- The part carries a robot's thigh servo out from the hip bracket.
- Datum: the flat face of the hip bracket, which has four M2.5 threads through 2.5 mm of metal, on a 12 mm square.
- The thigh servo's axis is level and lies 44 mm out from that face, centred on the square.
- The servo's horn and idler faces are 38 mm apart, both 20.5 mm across, with four M2 threads on a 16 mm circle. A boss 7.9 mm across and 0.8 mm high stands on the horn.
- Loads: 4.1 N m about the servo's axis, and 8 N m bending in the upright plane at the hip bracket.
- A cable loom is tied along one side.
- Dry, indoors; twelve a year.

The bending acts in the upright plane, so the two cheeks should stand on edge to it. A U of 3.2 mm 5052-H32 does that. The idler turns freely, so the horn's cheek takes the 4.1 N m and about half of the other 3.9. With 22 mm high cheeks, its section at the web is 3.2 × 22²/6 = 258 mm³, and 6.05 N m gives only 23 MPa. The web is weaker, and sets the thickness: the same moment twists it to 6050/(22 × 3.2²/3) = 81 MPa in shear, where yield is 193/√3 = 111 MPa. In 2.5 mm sheet it would be 6050/(22 × 2.5²/3) = 132 MPa, a fifth past yield, and the fork could keep a twist after this load.

It is laser cut, bent to an inside radius of one thickness, and drilled. The cheeks stand 55 mm high on a web with 38 mm between them, so the second bend needs a gooseneck punch to clear the first cheek.

The web has four countersunk M2.5 holes, entered from inside the U. Screws 6 mm long fill the hip bracket's thread and stand 0.3 mm out behind it; 5 mm would reach only 1.8 mm into its 2.5.

At the servo, an 8 mm eye centres one cheek on the horn's boss. Four countersunk M2 screws there share the torque at 128 N each. A cable tie goes round one cheek.

The model, in CadQuery:

```python
"""Thigh fork. The hip bracket's face is z = 0; z points level out to the servo, whose axis runs along y, and x is upright."""

import math
import cadquery as cq

COXA_L = 65  # hip axis to thigh axis
M2, M25, M3, M4 = 2, 2.5, 3, 4
CLEAR = {M2: 2.4, M25: 2.9, M3: 3.4, M4: 4.5}
SINK = {M2: 4.48, M25: 5.6, M4: 8.96}  # ISO 10642 heads
SERVO_T = 34
HORN_PROUD = 2
HORN_PCD = 16
HORN_FACE = SERVO_T / 2 + HORN_PROUD
SHEET, BEND_R = 3.2, 3.2  # in 2.5 sheet the load would twist the web past yield
FORK_W, FORK_INSIDE, FORK_EYE = 22, 2 * HORN_FACE, 8
SHORT_FORK = 21  # hip axis to the hip bracket's face
LONG_FORK = COXA_L - SHORT_FORK  # as deep as a gooseneck punch bends
WEB_PITCH = 12  # four screws join the fork to the hip bracket


def polar(r, angle):
    return r * math.cos(math.radians(angle)), r * math.sin(math.radians(angle))


HORN_HOLES = [polar(HORN_PCD / 2, a) for a in (0, 90, 270, 180)]
WEB_HOLES = [(x, y) for x in (-WEB_PITCH / 2, WEB_PITCH / 2) for y in (-WEB_PITCH / 2, WEB_PITCH / 2)]


def channel(width, inside, height):
    """A U of sheet: the back of its web on z = 0, its cheeks at +y and -y."""
    inner = (
        cq.Workplane("XY", origin=(0, 0, SHEET))
        .box(width, inside, height - SHEET, centered=(True, True, False))
        .edges("|X and <Z")
        .fillet(BEND_R)
    )
    return (
        cq.Workplane("XY")
        .box(width, inside + 2 * SHEET, height, centered=(True, True, False))
        .edges("|X and <Z")
        .fillet(BEND_R + SHEET)
        .cut(inner)
    )


def fork(reach):
    """A channel with round cheeks, drilled at z = reach. The cheek at -y takes the horn: its eye goes on the boss, and countersunk screws clock it."""
    horn_holes = [(x, reach + z) for x, z in HORN_HOLES]
    cheek = (
        cq.Workplane("XZ")
        .moveTo(-FORK_W / 2, 0)
        .lineTo(FORK_W / 2, 0)
        .lineTo(FORK_W / 2, reach)
        .threePointArc((0, reach + FORK_W / 2), (-FORK_W / 2, reach))
        .close()
        .moveTo(0, reach)
        .circle(FORK_EYE / 2)
        .pushPoints(horn_holes)
        .circle(CLEAR[M2] / 2)
        .extrude(FORK_INSIDE, both=True)
    )
    return (
        channel(FORK_W, FORK_INSIDE, reach + FORK_W / 2 + 1)
        .intersect(cheek)
        .copyWorkplane(cq.Workplane("XZ", origin=(0, -FORK_INSIDE / 2 - SHEET, 0)))
        .pushPoints(horn_holes)
        .cskHole(CLEAR[M2], SINK[M2], 90, SHEET)
    )


result = (
    fork(LONG_FORK)
    .copyWorkplane(cq.Workplane("XY", origin=(0, 0, SHEET)))
    .pushPoints(WEB_HOLES)
    .cskHole(CLEAR[M25], SINK[M25], 90, SHEET)
)
```
